Please design the support for a chiller's drain port and its plate heat exchanger. The exchanger is brazed into the refrigerant circuit before the rear panel goes on, so both must stand on the base alone.

Positions are from the bench under the middle of the rear: x right seen from behind, y forward, z up.

- Base: top face at z 25.5, with clearance holes for M4 screws from below at x −99 and −55, y 26.
- Drain port: a 40 mm square flange centred at x −87, z 66, its front face at y 8. It has four tapped M4 holes 30 mm apart both ways. The 28 mm port body runs forward.
- Exchanger: 0.6 kg, in front, on 6 mm insulating spacers. Two M6 studs point rearward at x −64, z 124 and 197.

Users push a hose into the drain with up to 50 N. Dew may form nearby. Yearly need: 2,000.

A single L does it: a wall behind the exchanger and a foot on the base. The foot screws come from below, so the bracket itself must be tapped. At 3 mm thick it gives M4 screws 3 / 0.7 = 4.3 turns without collars or nuts. Galvanised steel stands the damp. It is laser-cut and bent, then tapped in a jig.

The wall is 62 mm wide, which spans the drain flange and leaves 18 mm beside the studs. It ends 12 mm above the upper stud. The port body passes a 29 mm hole, and its four screws enter from the front into the flange. The studs pass 6.6 mm holes.

The 50 N push acts 40.5 mm above the base. At the foot's screw line, 54 mm of width remains between the holes: 50 × 40.5 / (54 × 3² / 6) = 25 MPa, far below the steel's yield.

The part in FreeCAD (millimetres):

```python
"""Drain bracket. Stands on the base, and holds the drain port and the evaporator at the rear panel"""

from math import sqrt

import FreeCAD as App
import Part
from FreeCAD import Vector

FLOOR_Z = 24
SKIN, FRAME, PLATE = 1, 1.5, 3  # sheet of covers, chassis and brackets, bent at a radius of one thickness
M4_CLEAR = 4.5
BASE_TOP = FLOOR_Z + FRAME
REAR_IN = SKIN + FRAME
KEYHOLE_X = -64
KEYHOLE_Z = (124, 197)
KEYHOLES = [(KEYHOLE_X, z) for z in KEYHOLE_Z]
DRAIN_AT = (-87, 66)
PORT_D = 28
FLANGE_T = 4
FLANGE_PITCH = 30
DRAIN_BACK = 1.5
DRAIN_Y = REAR_IN + FLANGE_T + DRAIN_BACK + PLATE  # inner face of the drain bracket
DRAIN_X = DRAIN_AT[0]


def grid(middle, pitch):
    return [(middle[0] + i * pitch[0] / 2, middle[1] + j * pitch[1] / 2) for i in (-1, 1) for j in (-1, 1)]


DRAIN_SCREWS = grid(DRAIN_AT, (FLANGE_PITCH, FLANGE_PITCH))
DRAIN_FOOT_SCREWS = [(-99, 26), (-55, 26)]


def rounds(points, d, depth, direction):
    """Round pins from points, to cut holes."""
    return [Part.makeCylinder(d / 2, depth, p, direction) for p in points]


def wall_rounds(points, d):
    """Pins through the upright plate, at points in x and z."""
    return rounds([Vector(x, DRAIN_Y, z) for x, z in points], d, PLATE, Vector(0, -1, 0))


def folded(x, y, z, front, top, t, width):
    """Sheet bent from a foot to an upright, with its outer corner at y and z."""
    inner, outer = t, 2 * t
    cy, cz = y + outer, z + outer  # centre of the bend

    def at(py, pz):
        return Vector(x, py, pz)

    def bend(r):
        middle = at(cy - r / sqrt(2), cz - r / sqrt(2))
        return Part.Arc(at(cy - r, cz), middle, at(cy, cz - r)).toShape()

    outline = Part.Wire([
        Part.makeLine(at(y, top), at(y, cz)),
        bend(outer),
        Part.makeLine(at(cy, z), at(front, z)),
        Part.makeLine(at(front, z), at(front, z + t)),
        Part.makeLine(at(front, z + t), at(cy, z + t)),
        bend(inner),
        Part.makeLine(at(y + t, cz), at(y + t, top)),
        Part.makeLine(at(y + t, top), at(y, top)),
    ])
    return Part.Face(outline).extrude(Vector(width, 0, 0))


def drain_bracket_blank():
    bracket = folded(DRAIN_X - 21, DRAIN_Y - PLATE, BASE_TOP, 42, KEYHOLE_Z[1] + 12, PLATE, 62)
    holes = wall_rounds([DRAIN_AT], PORT_D + 1)
    holes += wall_rounds(DRAIN_SCREWS, M4_CLEAR)
    holes += wall_rounds(KEYHOLES, 6.6)
    return bracket.cut(holes)


blank = drain_bracket_blank()
points = [Vector(x, y, BASE_TOP) for x, y in DRAIN_FOOT_SCREWS]

result = blank.cut(rounds(points, 4, PLATE, Vector(0, 0, 1)))
Part.show(result)
```
